The left armrest of a wheelchair is an open tube frame. A panel must close it, keep the rider's clothes inside, and carry a pouch and a push button.

Datum: the front post's axis at the height of the arm bar's axis; y rearward, all heights below the datum. The posts are 22 mm tubes at y 0 and 285, each with M4 cross threads 25 and 190 mm down. The panel lies on their inner side. The arm pad's underside is 2 mm above the datum, and the sockets that hold the posts begin 255 mm down.

The button's housing stands on the rider's side and takes two 2.9 mm screws from outside, at y 16 and 30, 40 mm down. The pouch sticks to the outer face, from y 14 to 270 and from 72 to 205 mm down.

Only clothing and light things press on it. Ten a year.

The panel carries almost no load, touches the rider, and is flat. A sheet of 3 mm black ABS, cut on a router, does the job: it needs no paint, feels warm, and gives the pouch's adhesive tape a smooth face. A laser would melt its edges and give off hydrogen cyanide.

It measures 303 × 224 mm. Front and rear edges pass the post axes by 9 mm, so the sheet covers the line of the screws. The top edge stops 2 mm below the datum, 4 mm under the arm pad, and covers the lower 9 mm of the bar. The bottom edge is 226 mm down, 29 mm above the sockets. The corners have an 8 mm radius, since clothes slide past them.

Four 4.5 mm holes take M4 screws into the posts and leave some play for the welded frame's scatter. Two 3.4 mm holes let the housing's screws through from outside.

CAD program (FreeCAD, mm):

```python
"""Left side panel. x runs rearward and y up, with the datum at (-150, 750); the rider's side lies on z = 0."""

import FreeCAD as App
import Part
from FreeCAD import Vector

CLEAR = {2.2: 2.6, 2.5: 3, 2.9: 3.4, 3: 3.4, 4: 4.5, 5: 5.5, 6: 6.6, 8: 9}
POST_D = 22
ARMREST_X, ARMREST_Y, ARMREST_Z = 205, (-150, 135), 750
PANEL_Z, PANEL_T, PANEL_MARGIN = (560, 725), 3, 9
PAD_RISE = 2
SIGNAL_AT = (ARMREST_X - POST_D / 2 - PANEL_T - 18, -156, 686)
SIGNAL_SCREWS = [(24, -22), (24, -36)]


def circles(points, d):
    """Cylinders through the panel, to cut as holes."""
    return [Part.makeCylinder(d / 2, PANEL_T + 2, Vector(x, y, -1)) for x, y in points]


PANEL_SCREWS = [(y, z) for y in ARMREST_Y for z in PANEL_Z]
SIGNAL_FIXINGS = [(SIGNAL_AT[1] - z, SIGNAL_AT[2] + y) for y, z in SIGNAL_SCREWS]

front, rear, bottom, top = ARMREST_Y[0] - PANEL_MARGIN, ARMREST_Y[1] + PANEL_MARGIN, PANEL_Z[0] - 4 * PANEL_MARGIN, ARMREST_Z - PAD_RISE
panel = Part.makeBox(rear - front, top - bottom, PANEL_T, Vector(front, bottom, 0))
panel = panel.makeFillet(8, [e for e in panel.Edges if e.BoundBox.ZLength > PANEL_T / 2])
panel = panel.cut(circles(PANEL_SCREWS, CLEAR[4]) + circles(SIGNAL_FIXINGS, CLEAR[2.9]))

result = panel
Part.show(result)
```
